Design the screw that drives the punch of a hand chain breaker. Measure from the underside of its head, which stops against the end of a hollow clamping screw.

- Runs in that screw's M10 x 1.25 thread, 39.5 mm deep from its end.
- Works over 29 mm, from the head's stop backwards, and then still holds in the thread.
- Carries a hardened punch whose collar, 6.5 mm across, seats 37.5 mm from the datum. Behind the collar is a spigot 3.52 mm in diameter and 7.5 mm long, with a 0.5 mm radius at its root. The screw must also pull the punch back.
- Turned by a 14 mm spanner, or by a 5 mm hexagon bar put through the head crosswise; the bar's leg is 28 mm long.
- Loads: 10 kN thrust and 16 N m.
- Oily, wet and gritty use.
- Quantity: 20,000 a year.

Thrust enters at the front end and torque at the head, so the two ends have different jobs. I turn the part from 14 mm hexagon bar in 42CrMo4 and harden it.

The front end is faced square, because the punch's collar bears on it with 10,000 / 17.3 = 580 MPa. A socket honed to 3.5 mm grips the spigot by 0.02 mm, and its chamfered mouth clears the spigot's root radius. At 9 mm deep it lets the collar seat first.

The thread is 20 mm long. With the screw drawn back 29 mm, 8.5 mm of it is still inside. Behind it an 8 mm neck passes freely through the tapped hole; it carries only the torque, at about 160 MPa.

The head is 14.5 mm long, which leaves 4 mm of metal on each side of the 6.4 mm cross hole. The hole clears the bar's 5.8 mm corners.

CAD program (CadQuery, mm):

```python
"""Push screw: z from its front end toward the head, whose underside, the brief's datum, is at z = 37.5."""

from math import cos, radians, tan
import cadquery as cq

MOUTH = 0.3  # chamfer at the mouths of holes
HEX = 14  # for a 14 mm spanner, ISO 272
HEX_CHAMFER, HEX_LAND, NECK_R = 30, 0.3, 0.5
PUSH_D = 10
PUSH_SHANK = 37.5
PUSH_THREAD = 20
PUSH_LEAD = 0.9
PUSH_NECK, PUSH_HEAD, CROSS_D = 8, 14.5, 6.4
SOCKET_D, SOCKET_DEPTH = 3.5, 9  # honed for the punch's spigot
PUNCH_R = 0.5
HEX_CORNERS = HEX / cos(radians(30))
HEX_DROP = ((HEX_CORNERS - HEX) / 2 + HEX_LAND) * tan(radians(HEX_CHAMFER))
CROSS_Z = PUSH_SHANK + PUSH_HEAD / 2


def shank_outline(d, lead, thread, neck, length):
    """Corners (r, z) of a screw's lead chamfer, thread, run-out and neck."""
    return [(d / 2 - lead, 0), (d / 2, lead), (d / 2, thread), (neck / 2, thread + d - neck), (neck / 2, length)]


PUSH_OUTLINE = shank_outline(PUSH_D, PUSH_LEAD, PUSH_THREAD, PUSH_NECK, PUSH_SHANK)


def make_screw_blank(shank, head):
    (neck_r, base), face_r = shank[-1], HEX / 2 - HEX_LAND
    outline = [(0, 0), *shank, (face_r, base), (HEX_CORNERS / 2, base + HEX_DROP),
               (HEX_CORNERS / 2, base + head - HEX_DROP), (face_r, base + head), (0, base + head)]
    reach = neck_r + NECK_R
    neck_corner = cq.selectors.BoxSelector(
        (-reach, -reach, base - NECK_R), (reach, reach, base + NECK_R), boundingbox=True
    )
    blank = (
        cq.Workplane("XZ")
        .polyline(outline)
        .close()
        .revolve(360, (0, 0), (0, 1))
        .edges(neck_corner)
        .fillet(NECK_R)
    )
    flats = cq.Workplane("XY", origin=(0, 0, base)).circle(HEX).polygon(6, HEX_CORNERS).extrude(head)
    return blank.cut(flats)


screw = (
    make_screw_blank(PUSH_OUTLINE, PUSH_HEAD)
    .copyWorkplane(cq.Workplane("YX"))
    .cskHole(SOCKET_D, SOCKET_D + 2 * PUNCH_R, 90, SOCKET_DEPTH)
)
for plane, side in (("ZX", 1), ("XZ", -1)):
    screw = (
        screw.copyWorkplane(cq.Workplane(plane, origin=(0, side * HEX / 2, CROSS_Z)))
        .cskHole(CROSS_D, CROSS_D + 2 * MOUTH, 90, HEX / 2)
    )

result = screw
```
